Design the moving blade for small pruning shears that cut live stems, thin ones 15 mm from the pivot and 8 mm ones 25 mm out. The pivot is the origin and the flat sliding face is z = 0. Shut, the edge must have passed a fixed counter edge through (-14, 5.3), (-24, 6.9), (-34, 3.8) and (-42, -1.1), moving toward +y, by at least 0.5 mm. The blade turns on a 6.7 mm bolt shoulder. Its rear end fits a handle seat 8.15 mm wide at 14.5° to +x, which ends in a half-round centred 13.3 mm past the first of two M4 screws; these stand at (19.7, 8.3) and 11 mm beyond. The handle brings 300 N at x = 75. Users resharpen it, and wipe and oil it after work in sap and rain. We make 100,000 a year.

A keen edge that can be resharpened calls for O1 tool steel, blanked from annealed strip, oil hardened to about 57 HRC, then ground, blackened and oiled.

The edge is an arc of 32.5 mm radius, about 42 mm long, which clears the counter edge even at the tip. A single 23° bevel would be at full thickness 6.6 mm behind the edge and would wedge the stem. So a 12° bevel thins the blade over 11.3 mm, and only the last 1.9 mm is honed at 23°. Both run out at the heel in a 1.5 mm radius, as the wheel leaves them.

The thickness follows from the tang. At the first screw hole 300 × 55 = 16.5 N m acts on a section 8 mm wide less 4.3 mm. At 2.8 mm thick that is 660 MPa, which the hardened steel carries. A 6 mm radius eases the inner corner where the tang begins. The bore is ground to 6.8 mm, for 0.1 mm of play.

CAD program (CadQuery, mm):

```python
"""Blade."""

from math import cos, radians, sin, tan
import cadquery as cq

TANG = cq.Location((19.7, 8.3, 0), (0, 0, 1), 14.5)  # first screw, and the tang's slant
TANG_W, TANG_END, SCREW_PITCH = 8, 13, 11
THROAT_R, NECK_R = 6, 15  # blends into the tang's inner and outer edge; the throat is eased for strength
SCREW_HOLE = 4.3
BLADE_T, BORE = 2.8, 6.8  # as ground
EDGE_CENTRE, EDGE_R = (-17.5, -21), 32.5
HEEL_ANGLE, TIP_ANGLE = 63.5, 138.8  # ends of the edge, seen from its centre
HEEL_STEP = 0.4  # the rim that is ground away ahead of the heel
BEVEL_W, PLUNGE_R = 12, 1.5  # the bevel runs out at the heel in the wheel's corner radius
BEVEL_ANGLE, BEVEL_LAND, HONE_ANGLE = 12, 0.4, 23
SPINE = [(-22, -2.4, 40), (7.3, -10.7, 8.6)]  # corners: x, y, radius
BLADE_THROAT, BLADE_NECK = -10.7, -16.5  # along the tang


def on_tang(along, across):
    return (TANG * cq.Location((along, across, 0))).toTuple()[0][:2]


def on_rim(angle):
    r, a = EDGE_R + HEEL_STEP, radians(angle)
    return EDGE_CENTRE[0] + r * cos(a), EDGE_CENTRE[1] + r * sin(a)


SCREWS = [on_tang(k * SCREW_PITCH, 0) for k in range(2)]
TANG_TIP = [on_tang(TANG_END, -TANG_W / 2), on_tang(TANG_END + TANG_W / 2, 0), on_tang(TANG_END, TANG_W / 2)]


def blade_blank():
    throat, neck = on_tang(BLADE_THROAT, -TANG_W / 2), on_tang(BLADE_NECK, TANG_W / 2)
    heel = HEEL_ANGLE - 0.5
    blank = (
        cq.Workplane("XY")
        .moveTo(*on_rim(heel))
        .threePointArc(on_rim((heel + TIP_ANGLE) / 2), on_rim(TIP_ANGLE))
        .lineTo(*SPINE[0][:2])
        .lineTo(*SPINE[1][:2])
        .lineTo(*throat)
        .lineTo(*TANG_TIP[0])
        .threePointArc(TANG_TIP[1], TANG_TIP[2])
        .lineTo(*neck)
        .close()
        .extrude(BLADE_T)
    )
    for x, y, radius in [*SPINE, (*throat, THROAT_R), (*neck, NECK_R)]:
        corner = cq.selectors.NearestToPointSelector((x, y, BLADE_T / 2))
        blank = blank.edges("|Z").edges(corner).fillet(radius)
    return blank.edges("|Z").edges("<X").fillet(0.2)


def bevel(land, angle):
    """What the wheel takes off the blade, from the heel to past the tip."""
    rise = tan(radians(angle))
    return (
        cq.Workplane("XZ", origin=(*EDGE_CENTRE, land))
        .polyline([
            (EDGE_R + 2, -2 * rise),
            (EDGE_R + 2, BEVEL_W),
            (EDGE_R - BEVEL_W, BEVEL_W),
            (EDGE_R - BEVEL_W, BEVEL_W * rise),
        ])
        .close()
        .revolve(90, (0, 0), (0, 1))
        .faces("<Y")
        .edges("<Z")
        .fillet(PLUNGE_R)
        .rotate((*EDGE_CENTRE, 0), (*EDGE_CENTRE, 1), HEEL_ANGLE)
    )


holes = (
    cq.Workplane("XY")
    .circle(BORE / 2)
    .pushPoints(SCREWS)
    .circle(SCREW_HOLE / 2)
    .extrude(BLADE_T)
)

result = (
    blade_blank()
    .cut(bevel(BEVEL_LAND, BEVEL_ANGLE))
    .cut(bevel(0, HONE_ANGLE))
    .cut(holes)
)
```
